This gear sits on a worm motor's shaft and drives the large gear of a robot's shoulder. Datum: motor axis, at the inner face of the wall that the motor is bolted to; z into the chest.

- Mating gear: 60 teeth, module 1.5, 20 degrees, steel, from z = 11.5 to 21.5, centres 60 mm apart.
- Ratio 3:1.
- Motor shaft: 8 mm, ends at z = 20, with a flat 3.5 mm from the axis along all of it.
- Nothing may touch the wall at z = 0.
- A clutch beyond the large gear slips at 11 N m, in both directions.
- Slow, intermittent running at up to 15 rpm; greased, indoors.
- It must come off the shaft for service.
- 40 a year.

The ratio and the centres leave 20 teeth of module 1.5. At the clutch's limit the pinion carries 11 / 3 = 3.7 N m, or 244 N at its 15 mm pitch radius. Over the 10 mm of tooth that mesh, bending is about 50 MPa (244 / (10 × 1.5 × 0.32)), so C45 needs no hardening. The blank is turned and reamed, then hobbed.

The teeth are 12 wide, 1 more than the gear on each side, so that small errors along the shaft don't shorten the contact. Each tooth is cut 0.1 mm thin, for backlash.

A hub 20 across and 10 long runs toward the motor and stops 0.5 short of the wall. It carries an M5 set screw that bears on the shaft's flat, clear of the teeth. That one screw passes the whole torque, so it has to be proven at 3.7 N m.

The part in build123d (millimetres):

```python
"""Shoulder pinion. Here z = 0 is the toothed end, 22.5 from the wall, and z runs toward the motor, against the brief's z."""

import functools
import math
from build123d import *

MODULE = 1.5
PINION_TEETH = 20
BACKLASH = 0.1
PINION_W = 12
PINION_HUB = 20
PINION_HUB_L = 10
PINION_BORE = 8
SUB = Mode.SUBTRACT
LOW = (Align.CENTER, Align.CENTER, Align.MIN)
X = Vector(1, 0, 0)
Z = Vector(0, 0, 1)


def sin(a):
    return math.sin(math.radians(a))


def cos(a):
    return math.cos(math.radians(a))


def rod(start, way, d, length, mode=Mode.ADD):
    """Adds a round boss to the piece that is being built."""
    with Locations(Plane(origin=start, z_dir=way)):
        Cylinder(d / 2, length, align=LOW, mode=mode)


def bore(start, way, d, length):
    """Cuts a round hole."""
    rod(start, way, d, length, SUB)


def teeth(count):
    """An involute spur gear of 20 degrees, with a tooth on +x."""
    pitch = MODULE * count / 2
    base, root, tip = pitch * cos(20), pitch - 1.25 * MODULE, pitch + MODULE
    involute = lambda r: math.degrees(math.sqrt(max((r / base) ** 2 - 1, 0)) - math.acos(min(base / r, 1)))
    half = lambda r: math.degrees((math.pi * MODULE / 2 - BACKLASH) / 2 / pitch) + involute(pitch) - involute(r)
    radii = [root + (tip - root) * k / 5 for k in range(6)]
    polar = lambda r, a: Vector(r * cos(a), r * sin(a))
    step = 360 / count
    tooth = [Edge.make_spline([polar(r, -half(r)) for r in radii]), Edge.make_three_point_arc(polar(tip, -half(tip)), polar(tip, 0), polar(tip, half(tip))),
             Edge.make_spline([polar(r, half(r)) for r in radii[::-1]]), Edge.make_three_point_arc(polar(root, half(root)), polar(root, step / 2), polar(root, step - half(root)))]
    return Face(Wire([edge.rotate(Axis.Z, k * step) for k in range(count) for edge in tooth]))


@functools.cache
def make_shoulder_pinion():
    with BuildPart() as p:
        extrude(teeth(PINION_TEETH), PINION_W)
        rod((0, 0, PINION_W), Z, PINION_HUB, PINION_HUB_L)
        bore((0, 0, 0), Z, PINION_BORE, PINION_W + PINION_HUB_L)
        bore((0, 0, PINION_W + PINION_HUB_L / 2), -X, 5, PINION_HUB)  # M5, onto the motor's flat
    return p.part


result = make_shoulder_pinion()
```
